Through this part a thyristor's trigger wire leaves its glass-sealed case. The case is also emptied and filled with nitrogen through it, then closed for good.

Heights count from the glass's upper surface, on the part's own axis. The glass expands 5.0 ppm/K and is fused round a 1.6 mm diameter from -1.9 mm to +1.0 mm. The trigger wire is 0.6 mm copper, enters from below through a funnel in the glass, and ends at 8.6 mm. Solder must seal the wire in at that end.

A curled tag of 1.7 mm bore and 2.7 mm height is brazed on near the top. The wire soldered to it may pull upwards with 9.8 N, 3.2 mm off the axis. Temperatures run from -40 to 125 °C. Quantity: 50,000 a year.

Kovar follows the glass as it cools, and drawn tube is a stock form that needs only cutting and work on its ends: 1.6 mm outside, 0.4 mm wall, 10.5 mm long, from the glass's funnel to the wire's end.

The 0.8 mm bore is a compromise. It leaves 0.1 mm round the wire, an opening of 0.22 mm², through which the gas can pass. Yet it is narrow enough for solder to bridge at the end. A 1.4 mm countersink at the lower end carries on from the glass's funnel and leads the wire in. The upper end's outer edge is rounded by 0.3 mm.

The thick wall is for the pull on the tag. 9.8 N at 3.2 mm is 31 N mm, which bends the tube with 83 MPa. The pull itself adds 6.5 MPa, and the sum is far below Kovar's yield.

CAD program (CadQuery, mm):

```python
"""Gate tube.

Its origin is the middle of its lower end, 1.9 below the glass's upper surface.
Levels (..._Z) count from the seat of the case's base, 18.8 below that surface.
"""

import cadquery as cq

GLASS_Z = 16.1
FUNNEL = 0.8  # guides the gate lead into its tube
GATE_TUBE_D = 1.6
GATE_TUBE_WALL = 0.4
GATE_TOP_Z = 27.4
GATE_TIP_R = 0.3
GATE_MOUTH = 1.4  # countersink
GATE_TUBE_Z = GLASS_Z + FUNNEL

gate = (
    cq.Workplane("XY")
    .circle(GATE_TUBE_D / 2)
    .extrude(GATE_TOP_Z - GATE_TUBE_Z)
    .faces(">Z")
    .edges()
    .fillet(GATE_TIP_R)
    .faces("<Z")
    .workplane()
    .cskHole(GATE_TUBE_D - 2 * GATE_TUBE_WALL, GATE_MOUTH, 90)
)

result = gate
```
